- Guides a dock's plug onto two charging contacts in the nose of a robotic mower.
- Datum: centre of the contacts' front face; z forward, x sideways, y up, mm.
- Plug: 60 wide, 14 high, pins at x ±23. It may arrive 15 off sideways and 6 off in height. The mower pushes against it with up to 117 N.
- Contacts: two strips 58 × 28 × 0.8 that start 3 from the middle, held from behind by 2.9 screws at (±57, ±9). The pins must stay on their own strip.
- Housing behind: screw bosses for 3.9 screws at (±68, 0), with their seats at z −4. Its ribs back the strips.
- Body cover in front: its inner face is 11.4 ahead at the middle and leans back toward the top, 14° at the window's foot and 16° at its head, with a window of 100 × 32. At y 18.6 it is 6.0 ahead; from there up it leans back further, about 26° at first. It goes on later.
- White, visible, in sun and rain. 30,000 a year.

The plug needs a funnel, and the window sets its mouth at about 100 × 33 mm. That catches the plug 20 mm off sideways and 9 mm in height. The throat is 78 × 22 mm, so the seated plug can still stray 9 mm. Its pins then land between 14 and 32 mm from the middle, always on their own strip.

ASA matches a white cover and stands the sun. One moulding forms funnel, flange and bosses; the core shapes the funnel from the front, where its slopes release freely.

The 2.5 mm flange leans with the cover and sits just behind it, so it closes the view round the window. It reaches down to y −21, but ends at y 18 at the top. An edge at y 21 would reach past the cover's bend, where the gap of 1.2 mm shrinks to about nothing; y 18 leaves 0.6 mm and still covers 2 mm above the window. Two legs of 12.6 mm reach back to the housing and carry a push of 117 N on the funnel. Their screws go in from the front, beyond the window's ends, where the cover later hides them. Four small bosses take the contact screws from behind, clear of the throat.

The part in build123d (millimetres):

```python
"""Charging socket."""

import math
from build123d import *

WALL = 3  # of the body cover
DRAFT = 1
NOSE_HEM_Z = 122
TAIL_HEM_Z = 143
LINES = [
    ((219, 0), 0, (208, 0, 165), 8, (140, 0, 231), 0, 9, (62, 0, 282), (42, 0)),
    ((219, 55), 0, (208, 52, 165), 8, (138, 30, 231), 0, 9, (62, 18, 282), (42, 15)),
    ((217, 105), 0, (207, 100, 168), 8, (130, 60, None), 0, 9, (62, 36, 282), (41, 30)),
    ((213, 145), 0, (203, 139, 173), 7, (121, 86, None), 0, 9, (61, 53, 282), (39, 43)),
    ((204, 172), 1, (194, 163, 181), 6, (113, 104, 242), 2, 7, (57, 68, 281), (35, 54)),
    ((187, 189), 2, (178, 180, 193), 5, (101, 118, 247), 3, 5, (50, 81, 280), (28, 63)),
    ((160, 197), 1.5, (153, 190, 207), 4, (85, 129, 254), 3, 3, (39, 91, 279), (18, 70)),
    ((120, 200), 0, (116, 194, 228), 4, (63, 136, 260), 2, 2, (22, 98, 277), (3, 75)),
    ((72, 201), 0, (70, 196, 249), 3, (34, 140, 265), 1, 2, (0, 101, 275), (-17, 78)),
    ((18, 201), 0, (18, 197, 260), 3, (-3, 141, 267), 1, 2, (-30, 102, 272), (-42, 79)),
    ((-38, 201), 0, (-38, 197, 255), 3, (-46, 143, 264), 1, 2, (-66, 102, 268), (-72, 79)),
    ((-92, 200), 0, (-91, 196, 237), 2, (-91, 149, 255), 1, 2, (-106, 102, 263), (-106, 79)),
    ((-141, 195), 0, (-140, 190, 212), 1, (-138, 160, 234), 2, 2, (-146, 102, 258), (-142, 79)),
    ((-190, 183), 0, (-189, 177, 204), 0, (-186, 166, 211), 4, 2, (-186, 102, 252), (-177, 79)),
    ((-240, 170), 0, (-238, 164, 199), 0, (-237, 160, 202), 4, 5, (-224, 101, 247), (-209, 78)),
    ((-288, 158), 0, (-286, 152, 194), 0, (-285, 148, 197), 3, 11, (-260, 98, 242), (-238, 76)),
    ((-331, 146), 0, (-328, 140, 190), 0, (-326, 136, 193), 2, 19, (-293, 90, 238), (-263, 70)),
    ((-357, 129), 0, (-352, 124, 188), 0, (-349, 121, 191), 1, 19, (-305, 78, 236), (-274, 61)),
    ((-373, 103), 0, (-367, 100, 187), 0, (-363, 98, 190), 1, 19, (-313, 62, 235), (-280, 48)),
    ((-380, 56), 0, (-374, 55, 186), 0, (-370, 54, 189), 1, 18, (-316, 33, 234), (-283, 26)),
    ((-381, 0), 0, (-375, 0, 186), 0, (-371, 0, 189), 1, 18, (-317, 0, 234), (-284, 0)),
]
PORT_W, PORT_H, PORT_Z = 100, 32, 144  # charging recess in the nose
PILOT = 3.1
CLEAR = 4.4
SMALL_PILOT = 2.3
SMALL_BOSS = 6.4
TOWER_TOP = 3
PORT_BACK_X = 199
PORT_THROAT = (78, 22)
PORT_SCREW_Y = 68
PORT_SEAT_X = 195
CONTACT_SCREW = (57, 9)
UP = Vector(0, 0, 1)


def tan(degrees):
    return math.tan(math.radians(degrees))


def post(at, d, root, tip, draft=DRAFT):
    """A drafted round along z, d across at its tip and wider toward its root."""
    plane, h = Plane((at[0], at[1], root), z_dir=(0, 0, tip - root)), abs(tip - root)
    return Solid.make_cone(d / 2 + h * tan(draft), d / 2, h, plane) if draft else Solid.make_cylinder(d / 2, h, plane)


def bore(at, d, z0, z1):
    return post(at, d, z0, z1, 0)


def lead_in(at, d, mouth, way, size=0.5):
    """The chamfer at the mouth of a hole that runs along way (1: up)."""
    return post(at, d - 0.2, mouth - way * 0.1, mouth + way * (size + 0.1), 45)


def pilots(places, mouth, deep, d=PILOT):
    """Chamfered holes, d across at the mouth: drafted where a screw forms its thread, straight where they are seats."""
    way, draft = 1 if deep > 0 else -1, 0.5 if d <= PILOT else 0
    return [post(at, d - 2 * abs(deep) * tan(draft), mouth - way * 0.1, mouth + deep, draft).fuse(lead_in(at, d, mouth, way, 0.5 if d > 3 else 0.3)) for at in places]


def outline(points, radius, z=0.0, inset=0.0):
    """A convex polygon (counter-clockwise) with round corners, moved in by inset."""
    corners = [Vector(x, y, z) for x, y in points]
    ways = [(b - a).normalized() for a, b in zip(corners, corners[1:] + corners[:1])]
    r, arcs = max(radius - inset, 0.4), []
    for k, corner in enumerate(corners):
        n0, n1 = UP.cross(ways[k - 1]), UP.cross(ways[k])
        centre = corner + (n0 + n1) * ((r + inset) / (1 + n0.dot(n1)))
        arcs.append([centre - n.normalized() * r for n in (n0, n0 + n1, n1)])
    return Wire([e for a, b in zip(arcs, arcs[1:] + arcs[:1]) for e in (Edge.make_three_point_arc(*a), Edge.make_line(a[2], b[0]))])


def rectangle(at, length, width):
    return [(at[0] + i * length / 2, at[1] + j * width / 2) for i, j in ((1, -1), (1, 1), (-1, 1), (-1, -1))]


def block(points, radius, root, tip, draft=DRAFT, inset=0.0):
    """A drafted prism on a rounded polygon, at size at its root and narrower toward its tip."""
    if not draft:
        return Solid.extrude(Face(outline(points, radius, root, inset)), (0, 0, tip - root))
    return Solid.make_loft([outline(points, radius, root, inset), outline(points, radius, tip, inset + abs(tip - root) * tan(draft))], ruled=True)


HEM = [Vector(*row[0], NOSE_HEM_Z if row[0][0] > 0 else TAIL_HEM_Z) for row in LINES]
SHOULDER = [Vector(row[2]) for row in LINES]
NOSE_LEAN = (HEM[0].X - SHOULDER[0].X) / (SHOULDER[0].Z - HEM[0].Z)
PORT_DEPTH = HEM[0].X - (PORT_Z - HEM[0].Z) * NOSE_LEAN - WALL - 1.2 - PORT_BACK_X
PORT_FRONT = Plane((0, 0, PORT_DEPTH), x_dir=(1, 0, 0), z_dir=(0, NOSE_LEAN, 1))
CONTACT_HOLES = [(i * CONTACT_SCREW[0], j * CONTACT_SCREW[1]) for i in (1, -1) for j in (1, -1)]


def funnel(wall):
    with BuildPart() as cone:
        with BuildSketch(Plane.XY.offset(0 if wall else -0.01)):
            RectangleRounded(PORT_THROAT[0] + 3 * wall, PORT_THROAT[1] + 2.2 * wall, 3 + wall)
        with BuildSketch(PORT_FRONT.offset(-0.5 if wall else 0.01)):
            RectangleRounded(PORT_W + 2.4 * wall, PORT_H + 1 + 1.8 * wall, 5 + wall)
        loft()
    return cone.part.solid()


legs, seat = [(PORT_SCREW_Y, 0), (-PORT_SCREW_Y, 0)], PORT_SEAT_X - PORT_BACK_X
with BuildPart() as socket:
    add([funnel(2.5), *(post(at, 12.6, 25, seat) for at in legs), *(post(at, SMALL_BOSS, 25, 0) for at in CONTACT_HOLES)])
    split(bisect_by=PORT_FRONT.offset(-1), keep=Keep.BOTTOM)
    # The flange runs from y -21 to 18, where it ends short of the cover's bend
    add(block(rectangle((0, -1.5), 2 * PORT_SCREW_Y + 20, PORT_H + 7), 6, -5, 25, 0).split(PORT_FRONT, Keep.BOTTOM).split(PORT_FRONT.offset(-2.5)))
    add([funnel(0), *(s for at in legs for s in (post(at, 8.2, 25, seat + TOWER_TOP), bore(at, CLEAR, seat, 5)))], mode=Mode.SUBTRACT)
    add([s for at in CONTACT_HOLES for s in pilots([at], 0, PORT_DEPTH - at[1] * NOSE_LEAN - 1.5, SMALL_PILOT)], mode=Mode.SUBTRACT)

result = socket.part
```
